A vacuum capsule holds a carburetor's air valves shut, and later damps their opening, through this lever on the end of their shaft. The shaft is 6 mm across with a flat facing down, 2 mm from its axis, and turns 75° anticlockwise as the valves open. From that axis (x to the right, z up, in mm), the 2.4 mm end of the capsule's rod stands at (−5.1, 13.9) without vacuum and at (8.3, 8.6) with it; with the valves shut it must move freely between the two, yet hold them shut at the second. A fixed stop, level at z −5.3 from x −11 to −20, must end the opening, the air's torque reaches 120 N·mm, and 300,000 levers are made a year.

A flat lever with a slot does all three jobs, so I blank it from 1.5 mm DC01 strip and zinc plate it. A D-shaped hole keys it to the shaft's flat.

The slot is straight, 2.7 mm wide, and joins the two points that the rod's end must reach. With vacuum the pin lies at its right end, and the valves can open only by pushing the pin back against the capsule. Without vacuum the pin lies at the left end and leaves them free.

The rim is 4 mm from the slot's centre line round both ends and on the hub's side, and up to 5.7 mm at its arched back. At 75° the left end has swung to 1.3 mm below the axis, so the rim's edge lands at 5.3 mm, on the stop; no separate tab is needed. The neck between hub and slot is at least 6 mm wide: 120 N·mm on 9 mm³ is 13 MPa.

CAD program (CadQuery, mm):

```python
"""Air valve lever, drawn flat with the shaft's axis at the origin: y here is the brief's z, and z is the thickness."""

from math import asin, cos, degrees, atan2, radians, sin, sqrt
import cadquery as cq


def polar(r, angle, about=(0, 0)):
    return about[0] + r * cos(radians(angle)), about[1] + r * sin(radians(angle))


BLEND = 1
THIN_SHAFT = 6
THIN_T = 1.5
EYE_D = 2.7
AIR_ARM, AIR_SLOT_END, AIR_RIM = (14.8, 110), (12, 46), 4
THIN_KEY = 2
HUB_R = 6
NECK_W, NECK_ANGLE = 6, 75

ends = polar(*AIR_ARM), polar(*AIR_SLOT_END)
a, b = (cq.Vector(*end) for end in ends)
along = (b - a).normalized()
across = cq.Vector(-along.y, along.x)

# The arched back of the slotted head
center = cq.Edge.makeThreePointArc(a, cq.Vector(*polar(12.8, 75)), b).arcCenter()
back_a = a + (a - center).normalized() * AIR_RIM
back_b = b + (b - center).normalized() * AIR_RIM
front_a, front_b = a - across * AIR_RIM, b - across * AIR_RIM

# Centres of the inside corners: two beside the neck, one between hub and head
neck = cq.Vector(*polar(1, NECK_ANGLE))
side = cq.Vector(*polar(1, NECK_ANGLE + 90))
reach = NECK_W / 2 + BLEND
level = a.dot(across) - AIR_RIM - BLEND
low = sqrt((HUB_R + BLEND) ** 2 - reach**2)
high = (level - reach * side.dot(across)) / neck.dot(across)
upper = neck * high + side * reach
web = across * level + along * sqrt((HUB_R + BLEND) ** 2 - level**2)

neck_low = neck * low + side * (NECK_W / 2)
neck_high = neck * high + side * (NECK_W / 2)
head_left, head_right = upper + across * BLEND, web + across * BLEND
hub_right = web.normalized() * HUB_R
hub_left = cq.Vector(*polar(HUB_R, NECK_ANGLE + degrees(asin(reach / (HUB_R + BLEND)))))

lever = (
    cq.Workplane("XY")
    .moveTo(neck_low.x, neck_low.y)
    .lineTo(neck_high.x, neck_high.y)
    .tangentArcPoint(head_left, relative=False)
    .lineTo(front_a.x, front_a.y)
    .tangentArcPoint(back_a, relative=False)
    .tangentArcPoint(back_b, relative=False)
    .tangentArcPoint(front_b, relative=False)
    .lineTo(head_right.x, head_right.y)
    .tangentArcPoint(hub_right, relative=False)
    .tangentArcPoint(hub_left, relative=False)
    .tangentArcPoint(neck_low, relative=False)
    .close()
    .extrude(THIN_T)
)

middle = (a + b) * 0.5
slot = (
    cq.Workplane("XY")
    .center(middle.x, middle.y)
    .slot2D((b - a).Length + EYE_D, EYE_D, degrees(atan2(along.y, along.x)))
    .extrude(THIN_T)
)

# The hole that keys a lever on a shaft's flat.
flat = THIN_KEY + 0.02
half = sqrt((THIN_SHAFT / 2) ** 2 - flat**2)
d_hole = (
    cq.Workplane("XY")
    .moveTo(-half, -flat)
    .threePointArc((0, THIN_SHAFT / 2), (half, -flat))
    .close()
    .extrude(THIN_T)
)

result = lever.cut(slot).cut(d_hole)
```
